Reduction wheel for a palm-sized steering servo, to be fixed on a steel pinion. Datum: underside of the wheel's teeth, z 0, on its own axis.

- Driver: bronze, 12 teeth, module 0.3, 20 degrees, shift +0.5, axis 8.55 mm away, full teeth from z -0.4 to 1.65. Ratio 3.75.
- Below and inside stands a fixed post: 7.2 mm across up to z 1.55, then 4.4 mm up to z 3.4.
- The steel pinion has 10 teeth of module 0.3, turned down to 3.3 mm from z 3.45 to 5.45 to take this wheel. Full teeth follow above.
- A neighbouring pinion, 6.3 mm across, stands 8.55 mm away from z 1.9 upwards. Another wheel passes over at z 5.85.
- Stall torque 0.11 N m, greased.
- The yearly need is 30,000.

The teeth have to run low, but the pinion that carries them starts above a fixed post. The wheel therefore becomes a hat: a toothed brim 1.5 mm thick, a hub 9.3 mm across, and a 1.8 mm web at the top that grips the pinion.

The hollow is 7.7 mm, which clears the post by 0.25 mm all round and leaves a wall of 0.8 mm. Outside, the hub clears the neighbouring pinion by 0.7 mm, and the brim ends 0.4 mm below it.

The 45 teeth carry only about 17 N, so brass is strong enough, and it turns and broaches easily. The web's hole is broached to the shape of the pinion's stub teeth with a 0.02 mm press, so the teeth carry the torque. The outer teeth are hobbed on that hole to run true with it.

The model, in FreeCAD:

```python
"""Wheel 2. A hat that covers the fixed post."""

import math

import FreeCAD as App
import Part
from FreeCAD import Vector

BREAK = 0.1


class Gear:
    def __init__(self, module, teeth, shift, backlash=0.02):
        self.module = module
        self.teeth = teeth
        self.shift = shift
        self.backlash = backlash

    @property
    def pitch_d(self):
        return self.module * self.teeth

    @property
    def tip_d(self):
        return self.pitch_d + 2 * self.module * (1 + self.shift)

    @property
    def root_d(self):
        return self.tip_d - 4.5 * self.module


PRESSURE_ANGLE = 20
WHEEL_2 = Gear(0.3, 45, -0.5)
PINION_2 = Gear(0.3, 10, 0.4)
FLANGE_T = 0.3
PRESS = 0.02
END_PLAY = 0.05
FACE_GAP = 0.4
WHEEL_1_B = 1.3
WHEEL_2_B = 1.5
OUTPUT_B = 3.6
GEAR_1_Z = FLANGE_T + END_PLAY
WHEEL_2_Z = GEAR_1_Z + WHEEL_1_B + FACE_GAP
GEAR_3_Z = WHEEL_2_Z + WHEEL_2_B + FACE_GAP
OUTPUT_TOP = GEAR_3_Z - END_PLAY + OUTPUT_B  # upper face of this wheel's hub; this height and those ending in _Z count from 2.05 below the wheel's teeth
WHEEL_2_H, WHEEL_2_WEB, WHEEL_2_HUB_D, WHEEL_2_HOLLOW_D = OUTPUT_TOP - WHEEL_2_Z, 1.8, 9.3, 7.7
SEAT_2_D = 3.3


def polar(radius, angle):
    return Vector(radius * math.cos(angle), radius * math.sin(angle), 0)


def flank_angle(gear, radius):
    """Half of the angle that a tooth fills at this radius."""
    alpha = math.radians(PRESSURE_ANGLE)
    roll = math.acos(min(1, gear.pitch_d / 2 * math.cos(alpha) / radius))
    at_pitch = (math.pi / 2 + 2 * gear.shift * math.tan(alpha) - gear.backlash / gear.module) / gear.teeth
    return at_pitch + (math.tan(alpha) - alpha) - (math.tan(roll) - roll)


def gear_face(gear, top_d=None, inset=0):
    """Involute teeth, one of them on +x. top_d cuts their tips down; inset shrinks the outline for a press fit."""
    root, tip = gear.root_d / 2, (top_d or gear.tip_d) / 2
    base = max(root, gear.pitch_d / 2 * math.cos(math.radians(PRESSURE_ANGLE)))
    middle = (base + tip) / 2
    pitch = 2 * math.pi / gear.teeth
    edges = []
    for k in range(gear.teeth):
        def on_flank(radius, side, k=k):
            return polar(radius - inset, k * pitch + side * (flank_angle(gear, radius) - inset / radius))

        if root < base:
            edges.append(Part.LineSegment(on_flank(root, -1), on_flank(base, -1)).toShape())
        edges.append(Part.Arc(on_flank(base, -1), on_flank(middle, -1), on_flank(tip, -1)).toShape())
        edges.append(Part.Arc(on_flank(tip, -1), on_flank(tip, 0), on_flank(tip, 1)).toShape())
        edges.append(Part.Arc(on_flank(tip, 1), on_flank(middle, 1), on_flank(base, 1)).toShape())
        if root < base:
            edges.append(Part.LineSegment(on_flank(base, 1), on_flank(root, 1)).toShape())
        edges.append(Part.Arc(on_flank(root, 1), polar(root - inset, (k + 0.5) * pitch), on_flank(root, -1, k + 1)).toShape())
    return Part.Face(Part.Wire(edges))


def wheel_seat(gear, seat_d, press=PRESS):
    """The hole in a wheel for its pinion's stub teeth."""
    return gear_face(gear, seat_d, press / 2)


teeth = gear_face(WHEEL_2).extrude(Vector(0, 0, WHEEL_2_B))
hub = Part.makeCylinder(WHEEL_2_HUB_D / 2, WHEEL_2_H)
hub = hub.makeChamfer(2 * BREAK, [e for e in hub.Edges if e.CenterOfMass.z > WHEEL_2_H - BREAK])
hollow = Part.makeCylinder(WHEEL_2_HOLLOW_D / 2, WHEEL_2_H - WHEEL_2_WEB)
seat = wheel_seat(PINION_2, SEAT_2_D).extrude(Vector(0, 0, WHEEL_2_H))
wheel = teeth.fuse(hub).removeSplitter().cut(hollow).cut(seat)

result = wheel
Part.show(result)
```
